Two hulls of a slow underwater vehicle are joined by an upright tube, 50 mm fore and aft by 40 wide. Foils cover the tube in three lengths. This is the middle one, where two side arms meet the tube.

Measured from the tube's axis at the arms' height:
- The foils above and below are 180 mm long and 45.2 thick, with their leading edge 57.5 mm ahead of the axis. Carry on their lines. The gap between them is 260.2 mm, centred on the datum.
- An arm of 50 × 30 mm tube butts against each side of the upright, and is fitted after the foil.
- Two 8 mm cables come down ahead of the tube and leave sideways at the arms' height. Their plugs are 24 mm across and 62 long.
- Five more cables pass straight down behind the tube.
- The foil slides on from the tube's end and carries no load but slow water, 0.5 m/s.
- Two a year, for use in seawater.

A hollow section with cable ways, made twice a year, suits printing. PETG stands seawater, and the piece is painted and bonded to the tube.

The walls are 2.4 mm. Two webs of the same thickness split the inside into three: a cable way in the nose, a room of 50.4 × 40.4 mm for the tube, and a cable way in the tail. The 0.2 mm of play all round lets the foil slide on and leaves room for adhesive. At 259.8 mm long it keeps 0.2 mm from each neighbour.

Openings of 50.4 × 30.8 mm in both sides let the arms reach the tube itself, so no thrust passes through plastic. The nose is cut away from 12 mm below the datum to 72 above. That 84 mm gap passes a 62 mm plug as it turns outward. The front web stays whole behind it. Printed upright, only these openings need support.

The part in CadQuery (millimetres):

```python
"""Middle fairing. x runs aft from the leading edge, 57.5 ahead of the tube's axis; z runs up from the arms' height."""

import math
import cadquery as cq

HULL_PITCH = 1100  # between the hulls' axes
STRUT_HALF = 20
SPAR_W = 50
FOIL_PLAY, FOIL_WALL, FOIL_EDGE = 0.2, 2.4, 1.5
FOIL_HALF = STRUT_HALF + FOIL_PLAY + FOIL_WALL
BOLT_COLUMNS = (45, 70)  # aft of the leading edge
SPAR_X = sum(BOLT_COLUMNS) / 2
FLAT_FROM, FLAT_TO = SPAR_X - SPAR_W / 2 - FOIL_PLAY, SPAR_X + SPAR_W / 2 + FOIL_PLAY
FAIRINGS, FAIRING_GAP = 3, 0.2  # each strut's foil is printed in three lengths
AFT_CHORD = 180
STRUT_PORT = (-12, 72)  # notch in the aft foil's nose that passes the thruster leads' plugs: from and to height
ARM_HALF = 15
RAIL_H = 50
RAIL_Z = -135
RAIL_TOP = RAIL_Z + RAIL_H / 2
STRUT_L = HULL_PITCH + 2 * RAIL_TOP
FAIRING_L = (STRUT_L - 2 * RAIL_H) / FAIRINGS - FAIRING_GAP


def foil(front, back, half):
    """A strut section: elliptic nose, parallel middle, arched tail."""
    run, drop = back - FLAT_TO, half - FOIL_EDGE
    radius = (run**2 + drop**2) / (2 * drop)
    angle = math.atan2(drop, run)  # half the tail arc's sweep
    mid_x = FLAT_TO + radius * math.sin(angle)
    mid_y = half - radius * (1 - math.cos(angle))
    return (
        cq.Workplane("XY", origin=(0, 0, -FAIRING_L / 2))
        .moveTo(FLAT_TO, half)
        .lineTo(FLAT_FROM, half)
        .ellipseArc(FLAT_FROM - front, half, 90, 270)
        .lineTo(FLAT_TO, -half)
        .threePointArc((mid_x, -mid_y), (back, -FOIL_EDGE))
        .lineTo(back, FOIL_EDGE)
        .threePointArc((mid_x, mid_y), (FLAT_TO, half))
        .close()
    )


def foil_void(front, back, half):
    """The room inside a foil, one wall thickness in."""
    drop = half - FOIL_EDGE
    radius = ((back - FLAT_TO) ** 2 + drop**2) / (2 * drop)
    reach = math.sqrt((radius - FOIL_WALL) ** 2 - (radius - drop) ** 2)
    return foil(front + FOIL_WALL, FLAT_TO + reach, half - FOIL_WALL)


def fairing_body(front, back, half):
    """Two webs part the room for the tube from the cable ways in nose and tail."""
    webs = (
        cq.Workplane("XY")
        .pushPoints([(FLAT_FROM - FOIL_WALL / 2, 0), (FLAT_TO + FOIL_WALL / 2, 0)])
        .box(FOIL_WALL, 2 * half, FAIRING_L + 2)
    )
    voids = foil_void(front, back, half).extrude(FAIRING_L).cut(webs)
    return foil(front, back, half).extrude(FAIRING_L).cut(voids)


arm_slot = cq.Workplane("XY", origin=(SPAR_X, 0, 0)).box(
    FLAT_TO - FLAT_FROM, 2 * (FOIL_HALF + 1), 2 * (ARM_HALF + 2 * FOIL_PLAY)
)
port = cq.Workplane("XY", origin=(0, 0, sum(STRUT_PORT) / 2)).box(
    2 * (FLAT_FROM - FOIL_WALL), 2 * (FOIL_HALF + 1), STRUT_PORT[1] - STRUT_PORT[0]
)

result = fairing_body(0, AFT_CHORD, FOIL_HALF).cut(arm_slot).cut(port)
```
